This fixed cover sits over the upper bearing of a turbomolecular pump. It holds the bearing's carrier down and stops oil from reaching the rotor. Datum: the carrier's top face, z up; angles from the front.
- Carrier: 33.6 mm outside, 22 mm bore, pushed up by a 90 N spring.
- Bearing housing: 34 mm bore, top face at z = 3 mm, 47 mm outside. Three M3 threads on a 40.5 mm circle from 0°, and three 2.5 mm oil drains on the same circle from 60°.
- Spinning sleeve on the axis: 16 mm neck, with an oil-throwing disc 25 mm across at z = 3 to 4.5 mm. It can move 0.2 mm sideways. Thrown oil must reach the drains.
- Rotor: spins over and round this part, with a 50 mm bore and a ceiling at z = 10.4 mm.
- Vacuum: no coatings, no trapped air.
- Make 600 a year.

The baffle takes a 90 N push, 30 N per screw, and has to close the way to the rotor without touching anything that spins. It is turned from bare 6061-T6, then milled and drilled.

A 33.94 mm spigot centres it in the housing, and its underside stops the carrier. The flange is 47 mm across, like the housing, and clears the rotor by 1.5 mm all round.

Inside, a chamber 28 mm across and 5 mm high surrounds the throwing disc, with 1.5 mm at its edge and 0.5 mm above it. Three 10 mm pockets, 4.5 mm deep, cut through the chamber's wall and 1.5 mm into the flange. They lead the caught oil over the housing's rim into the drains.

Above the chamber a 16.6 mm bore follows the sleeve's neck for 4.4 mm. Its 0.3 mm gap is more than the sleeve's 0.2 mm of movement. The 32 mm collar round this bore ends 1 mm below the rotor.

The model, in CadQuery:

```python
"""Oil baffle."""

import cadquery as cq

EDGE = 0.4
SLIP = 0.06
CLEAR = {3: 3.4, 4: 4.5, 5: 5.5, 6: 6.6}  # clearance holes
SEAT_D = 34
HOUSING_D = 47
BAFFLE_H, BAFFLE_PCD, BAFFLE_BORE, BAFFLE_SPIGOT, CHIMNEY_D, CHIMNEY_H = 6, 40.5, 16.6, 3, 32, 9.4
CATCH_D, CATCH_H, SCUPPER_D, SCUPPER_H, SCUPPER_PCD = 28, 5, 10, 4.5, 33  # the thrower's chamber, and its outlets to the drains

# spigot, flange and chimney
baffle = (
    cq.Workplane("XY")
    .circle((SEAT_D - SLIP) / 2)
    .extrude(BAFFLE_SPIGOT)
    .faces(">Z")
    .workplane()
    .circle(HOUSING_D / 2)
    .extrude(BAFFLE_H - BAFFLE_SPIGOT)
    .faces(">Z")
    .workplane()
    .circle(CHIMNEY_D / 2)
    .extrude(CHIMNEY_H - BAFFLE_H)
)

# with the thrower it forms a labyrinth
baffle = baffle.faces("<Z").workplane().hole(CATCH_D, CATCH_H)
baffle = baffle.edges("<Z or >Z").chamfer(EDGE)
baffle = baffle.edges(cq.selectors.RadiusNthSelector(-1)).chamfer(EDGE)  # rim of the flange

baffle = baffle.faces(">Z").workplane().hole(BAFFLE_BORE)
baffle = baffle.edges(cq.selectors.RadiusNthSelector(0)).chamfer(EDGE)  # both ends of the bore

scuppers = (
    cq.Workplane("XY")
    .polarArray(SCUPPER_PCD / 2, 90, 360, 3)
    .circle(SCUPPER_D / 2)
    .extrude(SCUPPER_H)
)
screws = (
    cq.Workplane("XY")
    .polarArray(BAFFLE_PCD / 2, 30, 360, 3)
    .circle(CLEAR[3] / 2)
    .extrude(BAFFLE_H)
)

result = baffle.cut(scuppers).cut(screws)
```
